A 4 mm steel plate on a robot's base has a service opening. A flat lid closes it from outside, and a flanged plastic case is fixed behind it from inside. Both joints need sealing to IP54, preferably with one stocked item.

- Opening, and mouth of the case: 68 x 108 mm, 4 mm corner radii.
- Lid and case flange: both 94 x 138 mm, 5 mm corner radii, flat.
- From the opening's centre, the lid's M4 screws are at (±42, ±63).
- The case's M4 screws are at (±42, 0) and (0, ±63).
- With each joint closed to 0.8 mm, the screw tips stand 0.2 mm out of the plate's far side.
- Coolant splash outside. Two per robot, 600 a year.

One shape can serve both joints if it has all eight holes. Four of them pass the joint's own screws. The other four give room to the tips of the screws from the opposite side, which would otherwise press into the rubber and lift it.

I cut it by laser from 1 mm NBR, which resists coolant and closes to 0.8 mm between flat faces. It follows the lid outside and the opening inside, so the band is 13 mm wide at the long sides and 15 mm at the ends. The holes are 4.5 mm. At the long sides 5.75 mm of rubber stays between hole and opening, and 6.75 mm at the ends, so the spare holes do not break the seal. The pattern is symmetrical, and the gasket fits either way up.

CAD program (CadQuery, mm):

```python
"""Hatch gasket."""

import cadquery as cq

GASKET = 1
HATCH_SIZE = (94, 138)
HATCH_OPENING = (68, 108)
HATCH_PITCH = (84, 126)
CLEARANCE = {3: 3.4, 4: 4.5, 5: 5.5, 6: 6.6, 8: 9, 10: 11, 12: 13.5, 16: 17.5}


def corners(x, y):
    return [(x, y), (-x, y), (-x, -y), (x, -y)]


def pair(pitch, along_y=False):
    return [(0, s * pitch / 2) if along_y else (s * pitch / 2, 0) for s in (-1, 1)]


def rounded(length, width, radius, thick):
    return (
        cq.Workplane("XY")
        .rect(length, width)
        .extrude(thick)
        .edges("|Z")
        .fillet(radius)
    )


HATCH_SCREWS = corners(HATCH_PITCH[0] / 2, HATCH_PITCH[1] / 2)
CASE_SCREWS = pair(HATCH_PITCH[0]) + pair(HATCH_PITCH[1], True)

thick = GASKET
outside = rounded(*HATCH_SIZE, 5, thick)
window = rounded(*HATCH_OPENING, 4, thick)
spots = HATCH_SCREWS + CASE_SCREWS
hole = CLEARANCE[4]

holes = cq.Workplane("XY").pushPoints(spots).circle(hole / 2).extrude(thick)

result = outside.cut(window).cut(holes)
```
